Front shell of a toy robot's head, 200,000 a year. Datum: head centre on the seam; x left, y rearward, z up.

- Rear shell: meets it at y 0. Nests 3.8 across, 1.15 deep, with 2.2 screw holes, at (x, z) = (±12, 14) and (±8.8, −13). The screws are 2 × 6, their heads seated at y 2.4.
- Neck: 7 mm ball at z −15.5, stem down, 4.5 × 1.5 O-ring above its equator, 15 degrees of tilt. The shells share it.
- Window: 20.4 × 25.2, centred at z 1.6, from inside; its tabs' fronts lie at y −15.
- Light box: ears at y −11.2, holes of 1.75 at x ±12.1, z 1.6.
- Button: 3.6 across at y −7.8, through the crown; flange 8 × 4.6, top at z 18.2.
- Touch foil: 14 × 3.8, at y −2.4, z 20.6, sloped 3 degrees; it must sense a finger through the shell.
- Ear hubs: 9 square, through the sides at x ±16.4, leaning 3.5 degrees.

Crown and face each take 50 N.

The foil has to feel a finger through the crown, so the shell must insulate. ABS does, takes knocks and is moulded in its final colour.

Nearly everything inside is reached from the seam, so the core forms it in one pull along y. Only the button's hole, 3.8 mm, crosses that pull and needs a slide. The wall is 1.5 mm. Pads grow from it to seat the window's tabs, the light box and the foil, and two 1.6 mm pegs locate the light box. The button's seat slopes with its draft: it lies 0.14 mm above the flange's rear edge and 0.08 mm above its front edge.

Four bosses of 4.4 mm carry 3.6 mm spigots, 1 mm long, that enter the rear shell's nests. Their 1.6 mm pilots take thread-forming screws from behind. The two lower bosses are tied to the wall by ribs.

A rib 9.8 mm wide holds half the neck's socket: a 7.2 mm seat, a lip 6 mm across, and a ramp that leads the O-ring in as the shells close. A slot cores the rib out.

CAD program (build123d, mm):

```python
"""Head front."""

import functools
import math
from bisect import bisect
from itertools import accumulate, pairwise
from build123d import *

LEFT = 1
RIGHT = -1
FRONT = -1
REAR = 1
ALONG_X, ALONG_Y, ALONG_Z = Plane.YZ, Plane((0, 0, 0), (-1, 0, 0), (0, 1, 0)), Plane.XY
DRAFT = 1
SKIN_DRAFT = 1.5
PIN_DRAFT = 0.75
HEAD_Z = 92
NECK_Z = 76.5
BALL_D = 6
NECK_BALL_D = 7
PLAY = 0.2
LEAD_IN = 0.4
RING_BORE = 4.5
ANKLE_RING_BORE = 3.5
BALL_LIFT, RING_RAMP, RING_RAMP_ANGLE = 0.19, 0.5, 35  # the ring presses its ball against the lip
SOCKETS = {"neck": (NECK_BALL_D, RING_BORE, 6, 32, 4.6), "ankle": (BALL_D, ANKLE_RING_BORE, 5.2, 24, 3.2)}  # ball, ring, lip, the mouth's flare, far opening
SOCKET_BACK = 3.2
SOCKET_WALL = 1.4
NECK_SOCKET_W = {FRONT: 9.8, REAR: 12}
NECK_SLOT = (0.3, 1.6)
PILOT_D = 1.6
SPIGOT_D = 3.6
BOSS_D = 4.4
SPIGOT_L = 1
HEAD_WALL = 1.5
BAND = [(0, -15.4), (6, -15.1), (10.5, -13.8), (13.3, -10.5), (14.5, -4), (15.1, 5), (15.2, 13), (14.6, 17.6), (12.8, 20.8), (9.5, 22.4), (5, 22.9), (0, 23)]
CHEEKS = [(0, -19), (5, -18.6), (10, -17.2), (14.2, -14.6), (17.2, -10.3), (18.6, -4), (19.3, 3), (19.2, 9), (18.2, 13.8), (15.3, 17), (10, 18.6), (0, 19)]
BAND_DEPTH, BAND_FULL = {FRONT: 19.8, REAR: 21}, {FRONT: (4.6, 4.2, 2.6), REAR: (4.6, 3.8, 3.3)}
CHEEK_DEPTH, CHEEK_FULL = {FRONT: 16.3, REAR: 18.4}, {FRONT: (3, 3.8, 3.2), REAR: (4.4, 2.6, 4.2)}
TEMPLE_X, TEMPLE_LEAN = 16.4, 3.5
CHIN_GROOVE_W, CHIN_GROOVE_DEPTH, CHIN_GROOVE_Z = 0.9, 0.35, -15.6
HEAD_SCREWS = [(x * side, z) for x, z in ((12, 14), (8.8, -13)) for side in (LEFT, RIGHT)]
HEAD_PILOT_DEPTH = 8
EAR_HUB = 9
WINDOW_W = 20.6
WINDOW_H = 25.4
WINDOW_R = 4.6
WINDOW_Z = 1.6
WINDOW_BACK = -14
TAB_T = 1
TAB_H = 3.4
TAB_RISE = 4.4
BAFFLE_PEG_X = 12.1
BAFFLE_PEG_D = 1.6
BAFFLE_PAD_Y = -11.2
BAFFLE_EAR_H = 4
SWITCH_Z = 14.4
SWITCH_L = 2.9
KEY_OUT = 0.65
BUTTON_Y, BUTTON_D = -7.8, 3.6
BUTTON_FLANGE_T = 1.1
BUTTON_LIFT = 0.15
NOSE_L = 0.6
FOIL_W = 14
FOIL_L = 3.8
FOIL_Y = -2.4
FOIL_Z = 20.6
FOIL_SLOPE = 3


def tan(degrees):
    return math.tan(math.radians(degrees))


def whole(half):
    """A closed outline from its right half."""
    return [*half, *((-u, v) for u, v in half[-2:0:-1])]


def spaced(outline, inset=0.0, count=36):
    """Points at even steps on the smooth curve through an outline, moved inward by inset."""
    curve = Edge.make_spline([Vector(p) for p in outline], periodic=True)
    spots = [(curve.position_at(k / count), curve.tangent_at(k / count)) for k in range(count)]
    return [(p.X - inset * t.Y, p.Y + inset * t.X) for p, t in spots]


def loop(plane, points, height, arcs=2):
    """A smooth closed wire through evenly spaced points, at a height over the plane."""
    ring = [plane.from_local_coords((u, v, height)) for u, v in points] * 2
    way = lambda k: (8 * (ring[k + 1] - ring[k - 1]) - (ring[k + 2] - ring[k - 2])) / 12
    step = len(points) // arcs
    return Wire([Edge.make_spline(ring[k:k + step + 1], [way(k), way(k + step)], parameters=list(range(step + 1)), scale=False) for k in range(3, len(points) + 3, step)])


def dome(plane, outline, depth, full, pole=0.0, wall=0.0, sections=12):
    """A cushion lofted from an outline on the plane to its crown over (0, pole). full: 2 is elliptic, 5 nearly square. With wall: the room inside it."""
    points, way, depth = spaced(outline, wall), math.copysign(1, depth), abs(depth) - wall
    sizes = wide, low, high = max(u for u, v in points), pole - min(v for u, v in points), max(v for u, v in points) - pole
    mean = (depth + wide) / 2
    full = [1 / (0.5 - math.log2(((mean + wall) * 2 ** (0.5 - 1 / n) - wall) / mean)) for n in full]  # an even wall at the corners too
    left = lambda h, n, size: (1 - (h / depth) ** n) ** (1 / n) * (size - h * tan(SKIN_DRAFT))
    heights = [(depth - 0.02) * (1 - (1 - k / 500) ** 3) for k in range(501)]
    run = [0, *accumulate(math.dist(a, b) for a, b in pairwise((h, left(h, full[0], wide)) for h in heights))]
    wires = []
    for h in (heights[bisect(run, run[-1] * k / sections + 1e-9) - 1] for k in range(sections + 1)):
        side, below, above = (left(h, n, size) for n, size in zip(full, sizes))
        wires.append(loop(plane, [(u * side / wide, pole - below + (v - pole + low) * (below + above) / (low + high)) for u, v in points], way * h))
    return Solid.make_loft(wires)


def post(plane, at, d, start, end, draft=0.0):
    """A round boss or hole of diameter d at start, which widens toward end by draft (narrows, if negative)."""
    base, length = Plane(plane.from_local_coords((*at, start)), plane.x_dir, plane.z_dir * math.copysign(1, end - start)), abs(end - start)
    return Solid.make_cone(d / 2, d / 2 + length * tan(draft), length, base) if draft else Solid.make_cylinder(d / 2, length, base)


def block(plane, at, w, h, r, start, end, draft=0.0):
    """The same for a rectangle with corner radius r."""
    grow = abs(end - start) * tan(max(draft, 0))
    wide_end, slim_end = (end, start) if draft > 0 else (start, end)
    with BuildPart() as part:
        with BuildSketch(plane.offset(wide_end)), Locations(at):
            RectangleRounded(w + 2 * grow, h + 2 * grow, r + grow) if r else Rectangle(w + 2 * grow, h + 2 * grow)
        extrude(amount=abs(end - start), dir=plane.z_dir * (slim_end - wide_end), taper=abs(draft))
    return part.solid()


def spigot(plane, at, d, start, end):
    """It locates the other half, and its chamfer finds the nest."""
    with BuildPart() as part:
        add(post(plane, at, d, start, end, -PIN_DRAFT))
        chamfer(faces().sort_by(Axis(plane.origin, plane.z_dir * (end - start)))[-1].edges(), LEAD_IN)
    return part.solid()


def socket(joint, plane, z, way):
    """The room of a ball between two halves: its seat, the mouth with a lip all round, the far opening, and the ramp that takes the O-ring in as the halves close."""
    ball_d, _, lip_d, flare, far_d = SOCKETS[joint]
    middle, lip = z - way * BALL_LIFT, z + way * math.sqrt(ball_d ** 2 - lip_d ** 2) / 2
    seat = Solid.make_sphere((ball_d + PLAY) / 2, Plane((0, 0, middle), -plane.y_dir, plane.z_dir))
    mouth = post(ALONG_Z, (0, 0), lip_d - tan(flare), lip - way * 0.5, lip + way * 3.5, flare)
    ramps = [post(plane, (0, middle), ball_d + PLAY + 2 * RING_RAMP, 0, half * 1.2, -RING_RAMP_ANGLE).split(Plane((0, 0, z + way * 0.4), z_dir=(0, 0, -way))) for half in (1, -1)]
    return [seat, mouth, post(ALONG_Z, (0, 0), far_d, z, z - way * (SOCKET_BACK + 0.6)), *ramps]


TEMPLE = Pos(TEMPLE_X, 0, 0) * Rot(0, TEMPLE_LEAN, 0)
FOIL_SEAT = Plane(Pos(0, FOIL_Y, FOIL_Z) * Rot(FOIL_SLOPE, 0, 0))
NECK_DROP, BUTTON_FOOT = NECK_Z - HEAD_Z, SWITCH_Z + SWITCH_L / 2 + KEY_OUT
BUTTON_SEAT = BUTTON_FOOT + NOSE_L + BUTTON_FLANGE_T + BUTTON_LIFT


def band(half, wall=0.0):
    """The middle of the head: face bezel, crown and back."""
    return dome(ALONG_Y, whole(BAND), half * BAND_DEPTH[half], BAND_FULL[half], 0, wall)


def cheeks(half, wall=0.0):
    return dome(ALONG_Y, whole(CHEEKS), half * CHEEK_DEPTH[half], CHEEK_FULL[half], 0, wall)


@functools.cache
def head_body(half, wall=0.0):
    """Band and cheeks as one, with a flat on each temple for the ear cap."""
    with BuildPart() as body:
        add(band(half, wall))
        add(cheeks(half, wall))
        temple = Plane(TEMPLE * Pos(-wall, 0, 0) * Rot(0, 0, half * 0.6) * Rot(0, 90, 0))
        split(bisect_by=temple, keep=Keep.BOTTOM)
        split(bisect_by=Plane((-temple.origin.X, *tuple(temple.origin)[1:]), z_dir=(-temple.z_dir.X, *tuple(temple.z_dir)[1:])), keep=Keep.BOTTOM)
    return body.solid()


def head_seam_cuts():
    """What both shells have along their seam: the neck's socket and a notch for each ear's hub."""
    notch = TEMPLE * block(ALONG_X, (0, 0), EAR_HUB + PLAY, EAR_HUB + PLAY, 2, -HEAD_WALL - 1, 1)
    return [*socket("neck", ALONG_Y, NECK_DROP, -1), notch, mirror(notch, Plane.YZ, mode=Mode.PRIVATE)]


def neck_rib(half):
    """It carries half of the neck's socket. A slot cores it out between the lip and the O-ring's track."""
    width, (high, low) = NECK_SOCKET_W[half], NECK_SLOT
    rib = block(ALONG_Y, (0, NECK_DROP + SOCKET_BACK - 5), width, 10, 1.5, 0, half * 24, PIN_DRAFT)
    return rib - block(ALONG_Y, (0, NECK_DROP - (high + low) / 2), width - 2 * SOCKET_WALL, low - high, 0, 0, half * 24, -0.5)


def window_shape(inset, start, end, draft=0.0):
    return block(ALONG_Y, (0, WINDOW_Z), WINDOW_W - 2 * inset, WINDOW_H - 2 * inset, WINDOW_R - inset, start, end, draft)


def button_hole(top=26):
    return post(ALONG_Z, (0, BUTTON_Y), BUTTON_D + PLAY, BUTTON_SEAT - 0.5, top, PIN_DRAFT)


far = -24
with BuildPart() as room:
    add(head_body(FRONT, HEAD_WALL))
    add(neck_rib(FRONT), mode=Mode.SUBTRACT)
    add([post(ALONG_Y, at, BOSS_D, 0, far, PIN_DRAFT) for at in HEAD_SCREWS], mode=Mode.SUBTRACT)
    add([block(ALONG_Y, (x + math.copysign(0.9, x), z - 2.5), 1.6, 5, 0, 0, far, PIN_DRAFT) for x, z in HEAD_SCREWS if z < 0], mode=Mode.SUBTRACT)  # ties to the wall
    # Seats for the window's tabs, the baffle's ears, the button and the touch foil
    add(block(ALONG_Y, (0, WINDOW_Z), 30, 2 * TAB_RISE + TAB_H + 1, 0, WINDOW_BACK - TAB_T, far, DRAFT), mode=Mode.SUBTRACT)
    add(block(ALONG_Y, (0, WINDOW_Z), 34, BAFFLE_EAR_H, 0, BAFFLE_PAD_Y, far, DRAFT), mode=Mode.SUBTRACT)
    add(block(ALONG_Y, (0, BUTTON_SEAT + 3), BUTTON_D + 2.4, 6, 0, BUTTON_Y + BUTTON_D / 2 + 1.2, far, PIN_DRAFT), mode=Mode.SUBTRACT)
    add(block(FOIL_SEAT, (0, -5), FOIL_W + 1, FOIL_L + 12, 0, 0, 4, 30), mode=Mode.SUBTRACT)
with BuildPart() as part:
    add(head_body(FRONT))
    groove = block(ALONG_Y, (0, CHIN_GROOVE_Z - 3), CHIN_GROOVE_W, 6, 0, 0, far, DRAFT) - cheeks(FRONT, CHIN_GROOVE_DEPTH)
    add(groove, mode=Mode.SUBTRACT)
    add(room.part, mode=Mode.SUBTRACT)
    add(window_shape(0, BAFFLE_PAD_Y + 0.5, far, -PIN_DRAFT), mode=Mode.SUBTRACT)
    add([post(ALONG_Y, (side * BAFFLE_PEG_X, WINDOW_Z), BAFFLE_PEG_D, BAFFLE_PAD_Y - 0.2, BAFFLE_PAD_Y + 1.6) for side in (LEFT, RIGHT)])
    add([spigot(ALONG_Y, at, SPIGOT_D, 0, SPIGOT_L) for at in HEAD_SCREWS])
    add([post(ALONG_Y, at, PILOT_D, SPIGOT_L, -HEAD_PILOT_DEPTH, -PIN_DRAFT) for at in HEAD_SCREWS], mode=Mode.SUBTRACT)
    add(button_hole(), mode=Mode.SUBTRACT)
    add(head_seam_cuts(), mode=Mode.SUBTRACT)

result = part.part
```
